- Stops a 48 mm encoder's body from turning with the motor shaft, while letting it follow the shaft's runout.
- Datum: shaft axis.
- Motor side: two pads with M3 threads at x = ±28 mm, y = 0.
- Encoder side: two feet with M2.5 threads at x = 0, y = ±16.5 mm, 1.5 mm high.
- The encoder's hub, 14 mm across, must be free in the middle.
- Stiffness against turning: at least 2,000 N m a radian.
- Side force on the encoder's bearings: at most 5 N at 0.01 mm of runout.
- Room: inside a 62.2 mm bore.
- Dry, enclosed, 3,000 rpm at most.
- 20,000 a year.

Stiff in rotation but soft sideways is what an Oldham coupling does, and a flat plate can do it without play. I stamp it from hard 301 strip, 0.3 mm thick, which bends easily along the shaft too.

The plate is 50.4 x 34.4 mm, with eyes for the screws that reach 61.8 mm overall. Four slots, one along each edge, leave links 1.4 mm wide. Four links hang the stiff middle from the motor's pads; four across them hang the encoder from the middle. The long slots bend round the encoder's feet.

Sideways stiffness is estimated at 370 and 80 N a mm in the two directions, so 0.01 mm of runout gives at most 3.7 N. Against turning the links work along their length, at an estimated 2,300 N m a radian. Both need a test.

A 15 mm hole clears the hub by 0.5 mm a side.

The model, in CadQuery:

```python
"""Encoder spring plate. A flexure like an Oldham coupling: four slender links hang its stiff middle from the motor's pads, and four across them hang the encoder from it.
It gives 370 and 80 N a mm across the shaft, and holds 2,300 N m a radian against turning."""

import cadquery as cq

CLEARANCE = {2.5: 2.9, 3: 3.4, 4: 4.5, 5: 5.5}
SPRING_PLATE = (50.4, 34.4, 0.3)  # length, width, thickness
SPRING_BORE = 15
SPRING_LINK = 1.4  # width of the links that its four slots leave
SPRING_SLOT = 1.2
SPRING_CORNER = 5  # from an edge to the end of a slot
SPRING_EYE = 5.8  # under each screw's head
SPRING_ARM = 28
ENCODER_FOOT = (16.5, 1.5)  # radius of its two feet, and their height

SPRING_SCREWS = [(SPRING_ARM, 0), (-SPRING_ARM, 0)]
ENCODER_FEET = [(0, ENCODER_FOOT[0]), (0, -ENCODER_FOOT[0])]


def spring_plate_outline():
    length, width, thickness = SPRING_PLATE
    x, y, eye = length / 2, width / 2, SPRING_EYE / 2
    arm_corners = cq.selectors.BoxSelector((-x - 0.1, -eye - 0.1, -1), (x + 0.1, eye + 0.1, 1))
    foot_corners = cq.selectors.BoxSelector((-eye, -y - 0.1, -1), (eye, y + 0.1, 1))
    return (
        cq.Workplane("XY")
        .box(length, width, thickness, centered=(True, True, False))
        .edges("|Z")
        .fillet(2)
        .union(cq.Workplane("XY").slot2D(2 * SPRING_ARM + SPRING_EYE, SPRING_EYE).extrude(thickness))
        .union(cq.Workplane("XY").slot2D(2 * ENCODER_FOOT[0] + SPRING_EYE, SPRING_EYE, 90).extrude(thickness))
        .edges("|Z")
        .edges(arm_corners + foot_corners)
        .fillet(1)
    )


def spring_plate_slots():
    """One along each edge; the long ones go round the encoder's feet."""
    length, width, thickness = SPRING_PLATE
    inset = SPRING_LINK + SPRING_SLOT / 2
    foot = cq.Workplane("XY", origin=(0, ENCODER_FOOT[0], 0))
    long_slot = (
        foot.circle(SPRING_EYE / 2 + SPRING_SLOT)
        .extrude(thickness)
        .intersect(cq.Workplane("XY").rect(length, width - 2 * SPRING_LINK).extrude(thickness))
        .union(
            cq.Workplane("XY", origin=(0, width / 2 - inset, 0))
            .slot2D(length - 2 * SPRING_CORNER, SPRING_SLOT)
            .extrude(thickness)
        )
        .cut(foot.circle(SPRING_EYE / 2).extrude(thickness))
        .edges("|Z")
        .edges(cq.selectors.BoxSelector((-3.8, 14, -1), (3.8, 16, 1)))
        .fillet(0.5)
    )
    side_slots = (
        cq.Workplane("XY")
        .pushPoints([(length / 2 - inset, 0), (inset - length / 2, 0)])
        .slot2D(width - 2 * SPRING_CORNER, SPRING_SLOT, 90)
        .extrude(thickness)
    )
    return long_slot.union(long_slot.rotate((0, 0, 0), (0, 0, 1), 180)).union(side_slots)


plate = (
    spring_plate_outline()
    .cut(spring_plate_slots())
    .faces(">Z")
    .workplane(origin=(0, 0, 0))
    .hole(SPRING_BORE)
    .faces(">Z")
    .workplane(origin=(0, 0, 0))
    .pushPoints(SPRING_SCREWS)
    .hole(CLEARANCE[3])
    .faces(">Z")
    .workplane(origin=(0, 0, 0))
    .pushPoints(ENCODER_FEET)
    .hole(CLEARANCE[2.5])
)

result = plate
```
